- Job: to add at least 0.3 kg cm² to a servo motor's rotor, and to give a balancing plane at its rear end.
- Datum: the disc's rear face and axis, z forward.
- It sits on a knurled shaft seat of 22.08, against an end plate of 47.5 diameter at z = 10.
- The rotor goes in from the rear through a stator bore of 50.
- A fixed plate stands at z = -1.6.
- At peak torque with no load on the shaft, 1.6 N m passes from the shaft into the disc. Speed goes up to 6,500 rpm.
- Balancing adds putty and removes no metal: up to 10 g mm in any direction, with putty of about 2.3 g/cm³.
- 20,000 a year.

Inertia grows with the fourth power of the radius, so the disc goes out to 47.5, level with the end plate and 1.25 clear of the stator's bore all round. At 10 thick, steel gives 0.37 kg cm², and 0.35 after the balancing holes.

Free-cutting 11SMnPb30 suits a plain part turned from bar. Bore and rim come from one chucking, so the disc adds little unbalance of its own. The 22 bore presses onto the knurl with 0.08 of grip, which carries the 1.6 N m without a key.

Ten blind holes, 4 across and 7 deep, open to the rear on a 37 circle. One filling of 0.2 g gives 0.2 x 18.5 = 3.7 g mm, and five neighbouring ones together about 12. The edges are chamfered by 0.5, which helps the disc onto the shaft and into the stator.

CAD program (build123d, mm):

```python
"""Inertia disc. Origin on its rear face, which is the second balancing plane."""

from math import cos, radians, sin, tan
from build123d import *

POLES = 10
CORE_BORE = 22
BALANCE_HOLE = 4
DISC_D, DISC_T, DISC_CHAMFER, DISC_HOLE_CIRCLE, DISC_HOLE_DEPTH = 47.5, 10, 0.5, 37, 7


def slope(angle):
    return tan(radians(angle))


def turned(point, angle):
    x, y = point
    return x * cos(radians(angle)) - y * sin(radians(angle)), x * sin(radians(angle)) + y * cos(radians(angle))


def around(point, count):
    return [turned(point, 360 * k / count) for k in range(count)]


DISC_HOLES = around((DISC_HOLE_CIRCLE / 2, 0), POLES)


def half_section(points):
    """The face that a round piece or a turned cut is revolved from; points are (radius, z)."""
    with BuildSketch(Plane.XZ) as section:
        with BuildLine():
            Polyline(*points, close=True)
        make_face()
    return section.sketch


def drilled_hole(d, depth):
    """A blind hole going down from z = 0, with the drill's point."""
    with BuildPart() as hole:
        revolve(half_section([(0, 0), (d / 2, 0), (d / 2, -depth), (0, -depth - d / 2 * slope(20))]), Axis.Z)
    return hole.part


def from_behind(places, z):
    return [Location((x, y, z), (180, 0, 0)) for x, y in places]


putty_hole = drilled_hole(BALANCE_HOLE, DISC_HOLE_DEPTH)
with BuildPart() as disc:
    with BuildSketch():
        Circle(DISC_D / 2)
        Circle(CORE_BORE / 2, mode=Mode.SUBTRACT)
    extrude(amount=DISC_T)
    chamfer(disc.edges().filter_by(GeomType.CIRCLE), DISC_CHAMFER)
    with Locations(*from_behind(DISC_HOLES, 0)):
        add(putty_hole, mode=Mode.SUBTRACT)

result = disc.part
```
